Dust and splashing water (IP54) must be kept from the resolver at the back of a servo motor by a lid that service staff can take off. It closes a 100 mm round pocket in an octagonal shield, 127 mm across its flats and 149 mm across its diagonals, over a gasket 0.5 mm thick when squeezed. The shield has four M4 threads, 8 mm deep, at radius 67 mm and 45°. Further in, at radius 58.2 mm and 45°, the four screws that hold the shield to the motor sit below its face in 10 mm counterbores, which are not sealed from outside. Measured from the lid's joint face, the turning shaft end stands 8.5 mm out at the centre, and leads arch 7 mm high between radius 20 and 39 mm. Nothing bears on the lid but knocks in handling. Quantity: 1,500 a year.

The shaft end sets the depth: a room 10 mm deep clears it by 1.5 mm and the leads by 3 mm. A domed lid gives that room with a thin wall, and A356 from a gravity die stands knocks better than thin sheet. A pressure die would not pay at 1,500 a year.

The dome is 100 mm across with a 3.5 mm roof and sides of 3.7 to 4 mm, drafted and rounded for the die, and 13.5 mm high. Round it lies a 4.5 mm rim, an octagon 120 mm across its flats, slightly smaller than the shield so that no edge overhangs. It leaves about 10 mm of gasket land outside the pocket at the flats. The narrowest places are at the corners, where the counterbores of the shield's screws leave 58.2 - 5 - 50 = 3.2 mm beside the pocket. The land is still an unbroken ring there, close to the lid's own screws, and that is enough against splashes.

Only the joint face is milled, from 1.5 mm of stock, because only it seals. The four M4 holes are countersunk, so no heads stand out; 2 mm of straight hole remain under each cone.

CAD program (CadQuery, mm):

```python
"""Rear cover."""

import math
import cadquery as cq

DIE_STOCK = 1.5
CORE_DRAFT = 3
GASKET = 0.5
CLEARANCE = {3: 3.4, 4: 4.5, 5: 5.5, 6: 6.6, 8: 9}
REAR_FACE = 247
COVER_FLATS, COVER_DIAGONAL, COVER_T, COVER_END, COVER_DOME, COVER_WALL = 120, 147, 4.5, 261, 100, 3.5
COVER_R = 67
COUNTERSINK = 9.2


def octagon(flats, diagonal, corner=1.5):
    a = flats / 2
    b = diagonal / math.sqrt(2) - a
    points = [(a, -b), (a, b), (b, a), (-b, a), (-a, b), (-a, -b), (-b, -a), (b, -a), (a, -b)]
    return cq.Sketch().polygon(points).vertices().fillet(corner)


def cone(r1, r2, z1, z2):
    return (
        cq.Workplane("XZ")
        .polyline([(0, z1), (r1, z1), (r2, z2), (0, z2)])
        .close()
        .revolve(360, (0, 0), (0, 1))
    )


COVER_H = COVER_END - REAR_FACE - GASKET  # the cover has its origin on its joint face


def rear_cover_casting():
    room = (
        cone(COVER_DOME / 2 - COVER_WALL + 0.5, COVER_DOME / 2 - COVER_WALL - 1.5, -DIE_STOCK, COVER_H - COVER_WALL)
        .faces(">Z")
        .edges()
        .fillet(2)
    )
    return (
        cq.Workplane("XY", origin=(0, 0, -DIE_STOCK))
        .placeSketch(octagon(COVER_FLATS, COVER_DIAGONAL))
        .extrude(COVER_T + DIE_STOCK, taper=CORE_DRAFT)
        .union(cone(COVER_DOME / 2, COVER_DOME / 2 - 2, COVER_T, COVER_H))
        .faces(">Z")
        .edges()
        .fillet(4)
        .edges("%CIRCLE")
        .filter(lambda e: abs(e.radius() - COVER_DOME / 2) < 0.01)
        .fillet(2)
        .cut(room)
    )


die_stock = cq.Workplane("XY").box(200, 200, 2 * DIE_STOCK).translate((0, 0, -DIE_STOCK))

result = (
    rear_cover_casting()
    .cut(die_stock)
    .copyWorkplane(cq.Workplane("XY", origin=(0, 0, COVER_T)))
    .polarArray(COVER_R, 45, 360, 4)
    .cskHole(CLEARANCE[4], COUNTERSINK, 90, depth=COVER_T + 1)
)
```
